Four identical pads, two at each end, stop the carriage of a linear slide if its drive fails. 4,000 a year.
- Each pad is fixed to a flat metal face by an M3 thread, 7.5 mm deep, midway between two holes of 3.2 mm, 13 mm apart and 3 mm deep. It must not turn.
- The carriage's flat end face meets the pad 16 mm from that metal face; this sets the travel.
- A pair must absorb 11.4 J within 3.55 mm, after which the guides begin to run off their rails.
- It must also hold a stalled drive's 2,150 N.
- Room round the thread: 22 mm along the line of the holes, 14 mm across it.
- Grease and dry dust, 5 to 40 °C.

Stopping 11.4 J in 3.55 mm takes at least 2 × 11.4 / 0.00355² = 1.8 kN/mm from a pair, which is stiff for a rubber part. I use TPU of 55 Shore D and keep the pad solid apart from its screw hole. With 20 × 11 mm at the foot, about 178 mm² works on average. At an assumed 85 MPa that gives 2 × 85 × 178 / 16 = 1.9 kN/mm, and a squeeze of 3.5 mm. The margin is thin and the modulus in a blow is untested. A stall squeezes the pair 1.1 mm.

The screw's head sits on a 3.5 mm floor at the bottom of a 6 mm well. It ends 9.5 mm below the striking face, well clear of the carriage at that squeeze.

Two moulded pegs, 3 mm thick and 2.5 mm long, keep the pad from turning on its single screw. All walls have 1° of draft for the mould.

The part in FreeCAD (millimetres):

```python
"""Buffer."""

import math
import FreeCAD as App
import Part
from FreeCAD import Vector

CLEARANCE = {3: 3.4, 4: 4.5, 5: 5.5}
BUFFER_W, BUFFER_H, BUFFER_R, BUFFER_LENGTH = 20, 11, 2, 16
BUFFER_FLOOR, BUFFER_SINK, BUFFER_DRAFT = 3.5, 6, 1
PEG_D, PEG_LENGTH, PEG_PITCH = 3, 2.5, 13                           # two pegs keep it from turning


def rounded_rectangle(w, h, r, z):
    x, y = w / 2 - r, h / 2 - r
    corners = [(x, y), (-x, y), (-x, -y), (x, -y)]
    arcs = [Part.makeCircle(r, Vector(cx, cy, z), Vector(0, 0, 1), 90 * i, 90 * (i + 1))
            for i, (cx, cy) in enumerate(corners)]
    edges = []
    for i, arc in enumerate(arcs):
        following = arcs[(i + 1) % 4]
        edges += [arc, Part.makeLine(arc.Vertexes[-1].Point, following.Vertexes[0].Point)]
    return Part.Wire(edges)


lean, sink = math.tan(math.radians(BUFFER_DRAFT)), BUFFER_LENGTH - BUFFER_FLOOR
inset = lean * BUFFER_LENGTH
buffer = Part.makeLoft([
    rounded_rectangle(BUFFER_W, BUFFER_H, BUFFER_R, 0),
    rounded_rectangle(BUFFER_W - 2 * inset, BUFFER_H - 2 * inset, BUFFER_R - inset, BUFFER_LENGTH),
], True, True)
buffer = buffer.cut(Part.makeCone(CLEARANCE[3] / 2, CLEARANCE[3] / 2 + lean * BUFFER_FLOOR, BUFFER_FLOOR))
buffer = buffer.cut(Part.makeCone(BUFFER_SINK / 2, BUFFER_SINK / 2 + lean * sink, sink,
                                  Vector(0, 0, BUFFER_FLOOR)))
buffer = buffer.Solids[0]
rim = [e for e in buffer.Edges if all(abs(v.Z - BUFFER_LENGTH) < 1e-4 for v in e.Vertexes)]
buffer = buffer.makeFillet(0.5, rim)
pegs = [Part.makeCone(PEG_D / 2 - lean * PEG_LENGTH, PEG_D / 2, PEG_LENGTH, Vector(x, 0, -PEG_LENGTH))
        for x in (-PEG_PITCH / 2, PEG_PITCH / 2)]
buffer = buffer.multiFuse(pegs).removeSplitter()

result = buffer
Part.show(result)
```
